This is the left front arm of a folding drone: a tray that carries a motor and its three 0.8 mm wires. A separate cover closes its belly side.

Measure along the arm from the pivot, and depth from the cover's outer face.

- Cover joint: 2.9 mm deep. Its 1.4 x 5 mm screw is at 53.5 mm and reaches 6.8 mm deep. Its pegs, for 1.8 mm holes, are at 17 and 80.5 mm, and at 106.6 mm, 8 mm either side.
- Pivot: a 6 mm post. The shell bears at 8.4 mm depth; its stops meet the arm's flanks 6.2 mm from the centreline.
- Click spring: 2.7 mm wide with a 2.5 mm nose radius, on the body side, from 5.6 to 8.3 mm deep. It must catch with the arm 31.2° ahead of square to the body and 79° behind.
- Motor: at 104.5 mm, seated 4.8 mm deep, with three M1.6 x 3 screws on a 12 mm circle. Its 18.6 mm bell starts 2.5 mm above the seat. Toward the cover, its 5 mm bearing boss passes the seat by 0.8 mm and its shaft by 1.5 mm. Its wires leave on the side toward the pivot.

Thrust is 1.4 N and torque 18 mN m. The motor runs hot. Wires must leave at the hub and survive folding.

Motor heat rules out plain ABS for me, so the tray is moulded in PC-ABS with 1.15 mm walls. Full thrust bends the root by 1.4 N x 104.5 mm = 146 N mm. The open channel alone has a section modulus of about 15 mm³, so it sees roughly 10 MPa.

The hub has a solid back 3.4 mm thick. Two notches 0.6 mm deep are cut in its rim for the spring. Their radius is 2.55 mm, just over that of the nose, and a flared mouth helps the spring in at assembly.

An 8 mm sleeve runs on the post and keeps the wires off it. They circle the sleeve and drop through a curved slot 1.1 mm wide, inside the wall on which the spring rides, so the spring does not rub them.

At the other end, a cup of 9.8 mm radius clears the bell by 0.5 mm. Its floor is 1.1 mm thick, so a 3 mm screw enters the motor by 1.9 mm. Everything draws along the pivot.

The part in build123d (millimetres):

```python
"""Front arm left. x runs along the arm from the pivot; z = 0 is the cover's outer face, and depth runs toward -z."""

import functools
import math
from build123d import *

LIMB_WALL = 1.15
DRAFT = 1.0
FINE_DRAFT = 0.6
SMALL = dict(d=1.4, length=5, head=2.7, high=1.16, pilot=1.1, clear=1.6, well=3.3, boss=3.3)
FRONT = dict(pivot=(31.7, -40), z=37.3, length=104.5, open=-31.2, folded=79, hand=1, steps=[26])
ARM_HALF, POD_R, POD_BLEND, ARM_DEEP, ARM_SEAM = 6.2, 11.5, 2.5, 8.3, -2.9
ARM_SCREW = 53.5
ARM_WELL_DEEP = 1.8
POST_D = 6
PIVOT_PLAY = 0.18
SLEEVE_R = 4
RACE_R = 4.5
RACE_FLOOR = -4.9
WIRE_SLOT = (122, 176)
WIRE_SLOT_WIDE = 1.1
PEG_D = 1.8
PEG_INSET = 17
POD_PEG = (2.1, 8)
MOTOR_SEAT, MOTOR_FLOOR, CUP_R = -4.8, 1.1, 9.8
NOTCH_R = 2.55
NOTCH_DEEP = 0.6
NOTCH_TOP = -5.4
NOTCH_LEAD_IN = 0.5
MOTOR_BOLTS = 6
BOLT_SPOTS = [(MOTOR_BOLTS * math.cos(math.radians(a)), MOTOR_BOLTS * math.sin(math.radians(a))) for a in (0, 120, 240)]
ADD, CUT, KEEP = Mode.ADD, Mode.SUBTRACT, Mode.INTERSECT
LOW = (Align.CENTER, Align.CENTER, Align.MIN)


def lean(height, draft=DRAFT):
    return abs(height) * math.tan(math.radians(draft))


def corners(points):
    """Each corner with the directions in which the outline comes and goes."""
    spots = [Vector(p[0], p[1]) for p in points]
    return [(p, (p - spots[k - 1]).normalized(), (spots[(k + 1) % len(spots)] - p).normalized()) for k, p in enumerate(spots)]


def inset(points, by):
    """An anticlockwise outline drawn in, by one distance or by one for each corner."""
    out = []
    for k, (p, a, b) in enumerate(corners(points)):
        d, r = by[k] if isinstance(by, list) else by, points[k][2]
        q = p + Vector(-a.Y - b.Y, a.X + b.X) * (d / (1 + a.dot(b)))
        out.append((q.X, q.Y, r and max(r - d if a.cross(b).Z > 0 else r + d, 0.25)))
    return out


def outline(points):
    """A face through corners (x, y, radius)."""
    turns = []
    for (p, a, b), (_, _, r, *_) in zip(corners(points), points):
        half = math.radians(a.get_angle(b)) / 2
        turns.append((p - a * r * math.tan(half), p + (b - a).normalized() * r * (1 / math.cos(half) - 1), p + b * r * math.tan(half)) if r else (p,))
    edges = []
    for turn, following in zip(turns, turns[1:] + turns[:1]):
        if len(turn) > 1:
            edges.append(Edge.make_three_point_arc(*turn))
        edges.append(Edge.make_line(turn[-1], following[0]))
    return Face(Wire(edges))


def polygon(points, at=Location()):
    return lambda d=0: outline(inset(points, d)).moved(at)


def oblong(x0, x1, y0, y1, r=0, at=Location()):
    (x0, x1), (y0, y1) = sorted((x0, x1)), sorted((y0, y1))
    return polygon([(x0, y0, r), (x1, y0, r), (x1, y1, r), (x0, y1, r)], at)


def patch(x, y, wide, long, r=0):
    return oblong(x - wide / 2, x + wide / 2, y - long / 2, y + long / 2, r)


def level(face, z):
    return face.moved(Location((0, 0, z)))


def stack(plan, levels, mode=ADD):
    """A ruled loft of one plan through levels (z, drawn in by)."""
    loft([level(plan(d), z) for z, d in levels], ruled=True, mode=mode)


def pad(plan, z0, z1, draft=DRAFT, mode=ADD):
    """A plan extruded from z0 to z1, narrowing by the draft."""
    stack(plan, [(z0, 0), (z1, lean(z1 - z0) * draft / DRAFT)], mode)


def pins(spots, d, z0, z1, draft=FINE_DRAFT, mode=ADD):
    """Round bosses or holes, d across at z0, narrowing toward z1."""
    radii = (d / 2, d / 2 - lean(z1 - z0) * draft / DRAFT)[::1 if z1 > z0 else -1]
    with Locations(*((x, y, min(z0, z1)) for x, y in spots)):
        if draft:
            Cone(*radii, abs(z1 - z0), align=LOW, mode=mode)
        else:
            Cylinder(d / 2, abs(z1 - z0), align=LOW, mode=mode)


def pilots(spots, screw, mouth, deep):
    """Pilot holes for thread-forming screws, with a lead-in; deep is signed."""
    pins(spots, screw["pilot"], mouth, mouth + deep, 0, CUT)
    pins(spots, screw["pilot"] + 0.5, mouth, mouth + math.copysign(0.3, deep), 48, CUT)


def arm_plan(arm):
    def face(d=0):
        length, half, pod, blend = arm["length"], ARM_HALF - d, POD_R - d, POD_BLEND + d
        centre = Vector(length - math.sqrt((pod + blend) ** 2 - (half + blend) ** 2), half + blend)
        toward = (Vector(length, 0) - centre).normalized()
        side = [Vector(0, half), Vector(centre.X, half), centre + (toward + Vector(0, -1)).normalized() * blend, centre + toward * blend]
        other = [Vector(p.X, -p.Y) for p in side]
        return Face(Wire([Edge.make_line(*other[:2]), Edge.make_three_point_arc(*other[1:]), Edge.make_three_point_arc(other[3], (length + pod, 0), side[3]),
                          Edge.make_three_point_arc(*side[:0:-1]), Edge.make_line(side[1], side[0]), Edge.make_three_point_arc(side[0], (-half, 0), other[0])]))
    return face


def arm_body(arm, d):
    with BuildPart() as body:
        stack(arm_plan(arm), [(ARM_SEAM, d), (-ARM_DEEP + 0.7 + 0.4 * d, d + 0.08), (-ARM_DEEP + d, 0.8 + 0.4 * d)])
    return body.part


def arm_pegs(arm):
    """Two along the arm, and two at the motor, one each side of the centreline."""
    return [(PEG_INSET, 0), (arm["length"] - PEG_INSET - 7, 0), *((arm["length"] + POD_PEG[0], way * POD_PEG[1]) for way in (1, -1))]


def race_spot(arm, angle, r=RACE_R):
    return Vector(r, 0).rotate(Axis.Z, arm["hand"] * angle)


def wire_slot(arm):
    """The arc in the floor of the hub through which the motor wires leave"""
    def face(d=0):
        (start, end), half = WIRE_SLOT, WIRE_SLOT_WIDE / 2 - d
        outer, inner = ([race_spot(arm, a, RACE_R + way * half) for a in (start, (start + end) / 2, end)] for way in (1, -1))
        tips = [race_spot(arm, a) + race_spot(arm, a + turn, half) for a, turn in ((start, -90), (end, 90))]
        return Face(Wire([Edge.make_three_point_arc(*arc) for arc in (outer, (outer[2], tips[1], inner[2]), inner[::-1], (inner[0], tips[0], outer[0]))]))
    return face


def detent_spots(arm):
    reach = ARM_HALF - NOTCH_DEEP + NOTCH_R
    return [(reach * math.cos(math.radians(180 - arm[end])), reach * math.sin(math.radians(180 - arm[end]))) for end in ("open", "folded")]


def arm_piece(arm):
    length, floor = arm["length"], LIMB_WALL - ARM_DEEP
    with BuildPart() as hub:
        add(arm_body(arm, LIMB_WALL / 2))
        pad(oblong(-2 * ARM_HALF, 1.6, -2 * ARM_HALF, 2 * ARM_HALF), -ARM_DEEP, RACE_FLOOR, mode=KEEP)
    with BuildPart() as piece:
        add(arm_body(arm, 0))
        add(arm_body(arm, LIMB_WALL), mode=CUT)
        # Hub: a solid back for the two detent notches, the sleeve that runs on the post and keeps the wires off it, and their slot
        add(hub.part)
        pins([(0, 0)], 2 * SLEEVE_R, ARM_SEAM, floor - 0.2, -FINE_DRAFT)
        pins([(0, 0)], POST_D + PIVOT_PLAY - 0.1, -ARM_DEEP, 0, -FINE_DRAFT, CUT)
        pins(detent_spots(arm), 2 * NOTCH_R, NOTCH_TOP, -ARM_DEEP, -FINE_DRAFT, CUT)
        pins(detent_spots(arm), 2 * (NOTCH_R + NOTCH_LEAD_IN), -ARM_DEEP, NOTCH_LEAD_IN - ARM_DEEP, 55, CUT)
        pad(wire_slot(arm), RACE_FLOOR, -ARM_DEEP, -FINE_DRAFT, CUT)
        # Motor cup with its three screws and the slot for the wires
        pins([(length, 0)], 2 * CUP_R + 2.3, floor - 0.2, MOTOR_SEAT + MOTOR_FLOOR)
        pins([(length, 0)], 2 * CUP_R, MOTOR_SEAT, -ARM_DEEP, -DRAFT, CUT)
        pins([(length + x, y) for x, y in BOLT_SPOTS], 1.8, -ARM_DEEP, 0, 0, CUT)
        pins([(length, 0)], 5.2, -ARM_DEEP, 0, 0, CUT)
        pad(patch(length - 7.4, 0, 4.8, 3.6, 0.8), -ARM_DEEP, 0, 0, CUT)
        # Screw boss and four peg sockets
        pins([(ARM_SCREW, 0), *arm_pegs(arm)[:2]], 3.7, ARM_SEAM, floor - 0.2, -FINE_DRAFT)
        pins(arm_pegs(arm)[2:], 4.6, ARM_SEAM, MOTOR_SEAT + 0.5, -FINE_DRAFT)
        pilots([(ARM_SCREW, 0)], SMALL, ARM_SEAM, -ARM_WELL_DEEP - SMALL["length"] - 0.5 - ARM_SEAM)
        pins(arm_pegs(arm), PEG_D, ARM_SEAM, ARM_SEAM - 3, 0, CUT)
    return piece.part


@functools.cache
def make_front_arm_right():
    return arm_piece(FRONT)


part = make_front_arm_right()

with BuildPart() as other:
    add(part)
    mirror(about=Plane.XZ, mode=Mode.REPLACE)

result = other.part
```
